Four of these carry a portable charcoal grill, so 400,000 are needed a year. Distances run down the leg from its seat under the bowl.
- The leg leans 16° outward. The seat is 178 mm above the ground.
- Top: a steel nut with a 15 mm head, 1 mm thick, lies between leg and bowl. Its body is 13.9 mm over a crushable knurl and 13 mm long overall, with a groove 3.3 mm wide and 12.2 mm in diameter, centred at 9 mm. The nut must neither turn nor pull out.
- Bottom: a rubber foot with a 14.6 mm bore and a 3 mm floor.
- On the way it passes a 16.5 mm hole in a level ash dish, 95 mm below the seat.
- Load: 57 N at the foot, at 26° to the leg, since the ground may slope by 10°.
- It stands outdoors and is in plain view.

With 57 N at the foot, at 26° to the leg, 25 N acts across it. Over 180 mm that is 4.5 Nm. Welded DC01 tube of 15 × 0.6 mm has a section modulus of 94 mm³, so it sees 48 MPa. Seen on the slant, the tube is 15.6 mm wide and still passes the dish's hole.

The tube is cut square to 179 mm; with the nut's head it makes 180, which puts the seat at the right height. It is chrome plated for looks and weather.

Its 13.8 mm bore takes the nut's knurl as a press fit. Then four dimples, 0.8 mm deep, are punched 9 mm below the seat. They reach in to 12.2 mm, the bottom of the nut's groove, and so lock the nut without a weld that would burn the plating.

CAD program (OpenSCAD, mm):

```openscad
// Leg. Four dimples fill the nut's groove and keep its head on the tube's end.

$fn = 96;

LEG_D = 15;
LEG_WALL = 0.6;
LEG_L = 180;
DIMPLE_AT = 9;
DIMPLE_DEPTH = 0.8;
DIMPLE_R = 1.5;
NUT_HEAD = 1;

eps = 0.01;

module leg_tube() {
    translate([0, 0, -LEG_L])
        difference() {
            cylinder(h = LEG_L - NUT_HEAD, d = LEG_D);
            translate([0, 0, -eps])
                cylinder(h = LEG_L - NUT_HEAD + 2 * eps, d = LEG_D - 2 * LEG_WALL);
        }
}

module dimple_balls(radius) {
    for (a = [30 : 90 : 300])
        rotate([0, 0, a])
            translate([LEG_D / 2 - DIMPLE_DEPTH + DIMPLE_R, 0, -DIMPLE_AT])
                sphere(r = radius);
}

module envelope() {
    translate([0, 0, -LEG_L])
        cylinder(h = LEG_L, d = LEG_D);
}

module leg() {
    intersection() {
        difference() {
            union() {
                leg_tube();
                dimple_balls(DIMPLE_R + LEG_WALL);
            }
            dimple_balls(DIMPLE_R);
        }
        envelope();
    }
}

leg();
```
